- Supports the loose tray of a waiter robot between its two arms; 150 a year.
- Datum: the tray's centre; x forward.
- Tray: outline 324 x 530, flat underneath over about 250 x 456. Four pegs, 10 mm across and 4.5 long, point down at x ±64, y ±203. It lifts off by hand.
- Arms: four 12 mm posts below, with M5 screws from above, at x = −47 and 13, y ±203.
- Three obstacle sensors hang below at x = 120, y = 0 and ±205, each on two M3 screws from below, 24 apart in y.
- Load: 5 kg in dishes at least 50 mm across, anywhere on the tray's floor, which reaches to x ±125. The tray must not tip.
- Spills and washing-up water.
- It should not show beyond the tray.

A flat frame is enough, laser-cut from 5 mm 5052, which needs no paint against spills. Countersunk M5 holes keep the top face level for the tray.

Three cross bars of 24 mm join two side rails of 43 mm. If one bar took 5 kg at mid-span alone, it would see 53 MPa at the front sensor's screw holes. A rail with the load at a front corner sees 44 MPa at the front post.

The loose tray decides the outline. The frame proper runs from x = −76 to 130. Five kilograms on the tray's back edge would tip it over the rear bar, so two 24 mm fingers at y ±110 reach back to x = −120.

The pegs drop into 12 mm holes, 2 mm over size, so the tray goes on without aiming. The sensors' M3 threads are cut straight into the plate.

CAD program (FreeCAD, mm):

```python
"""Tray frame."""

import FreeCAD as App
import Part
from FreeCAD import Vector

ARM_Y = 203
TRAY_X = 304
FEELER_X, FEELER_Y, FEELER_PITCH = 424, 205, 24  # three obstacle sensors under the tray's front edge
POST_X = (257, 317)
FRAME_T = 5
FRAME_X = (228, 434)
FRAME_RAIL = 40
FRAME_BAR = 24
FINGER_X = 184
FINGER_Y = 110
PEG_HOLE = 12
PEG_PITCH = 128
CLEAR = {3: 3.4, 4: 4.5, 5: 5.5, 6: 6.6, 8: 9}  # ISO 273 clearance holes
SUNK = {3: 6.9, 4: 9.2, 5: 11.4}  # countersinks for ISO 10642 heads
SIDES = (-1, 1)  # its right, its left


def grid(x, y):
    """The corners of a centred rectangle."""
    return [(i * x / 2, j * y / 2) for i in SIDES for j in SIDES]


def countersunk(z, spots, d, head, depth):
    """Holes with a 90 degree countersink down from a height, to subtract."""
    sink = (head - d) / 2
    holes = []
    for x, y in spots:
        shank = Part.makeCylinder(d / 2, depth - sink, Vector(x, y, z - depth))
        cone = Part.makeCone(d / 2, head / 2 + 1, sink + 1, Vector(x, y, z - sink))
        holes.append(shank.fuse(cone))
    return holes


def rounded_plate(x, length, width, radius):
    """A plate centred on (x, 0) with rounded corners."""
    box = Part.makeBox(length, width, FRAME_T, Vector(x - length / 2, -width / 2, 0))
    corners = [e for e in box.Edges if abs(e.tangentAt(e.FirstParameter).z) > 0.9]
    return box.makeFillet(radius, corners)


def finger(x, y, reach, width):
    """A bar with a round end that reaches back from x, rooted in the frame."""
    r = width / 2
    end, root = x - reach + r, x + r
    a, b = Vector(end, y + r, 0), Vector(end, y - r, 0)
    c, d = Vector(root, y - r, 0), Vector(root, y + r, 0)
    outline = Part.Wire([
        Part.Arc(a, Vector(end - r, y, 0), b).toShape(),
        Part.LineSegment(b, c).toShape(),
        Part.LineSegment(c, d).toShape(),
        Part.LineSegment(d, a).toShape(),
    ])
    return Part.Face(outline).extrude(Vector(0, 0, FRAME_T))


FRAME_SCREWS, PEGS = [(x - TRAY_X, side * ARM_Y) for x in POST_X for side in SIDES], grid(PEG_PITCH, 2 * ARM_Y)
FEELERS = [(FEELER_X, k * FEELER_Y) for k in (-1, 0, 1)]
FEELER_SCREWS = [(x, y + s * FEELER_PITCH / 2) for x, y in FEELERS for s in SIDES]

length, middle, inside = FRAME_X[1] - FRAME_X[0], sum(FRAME_X) / 2 - TRAY_X, 2 * ARM_Y - FRAME_RAIL

frame = rounded_plate(middle, length, 2 * ARM_Y + FRAME_RAIL + 6, 10)
# fingers under the tray's back
fingers = [finger(FRAME_X[0] - TRAY_X, side * FINGER_Y, FRAME_X[0] - FINGER_X, FRAME_BAR) for side in SIDES]
frame = frame.multiFuse(fingers).removeSplitter()

cuts = [
    rounded_plate(middle + side * (length - FRAME_BAR) / 4, (length - 3 * FRAME_BAR) / 2, inside, 12)
    for side in SIDES
]
for spots, d in ((PEGS, PEG_HOLE), ([(x - TRAY_X, y) for x, y in FEELER_SCREWS], 3)):
    cuts += [Part.makeCylinder(d / 2, FRAME_T + 2, Vector(x, y, -1)) for x, y in spots]
cuts += countersunk(FRAME_T, FRAME_SCREWS, CLEAR[5], SUNK[5], FRAME_T + 1)

result = frame.cut(cuts).removeSplitter()
Part.show(result)
```
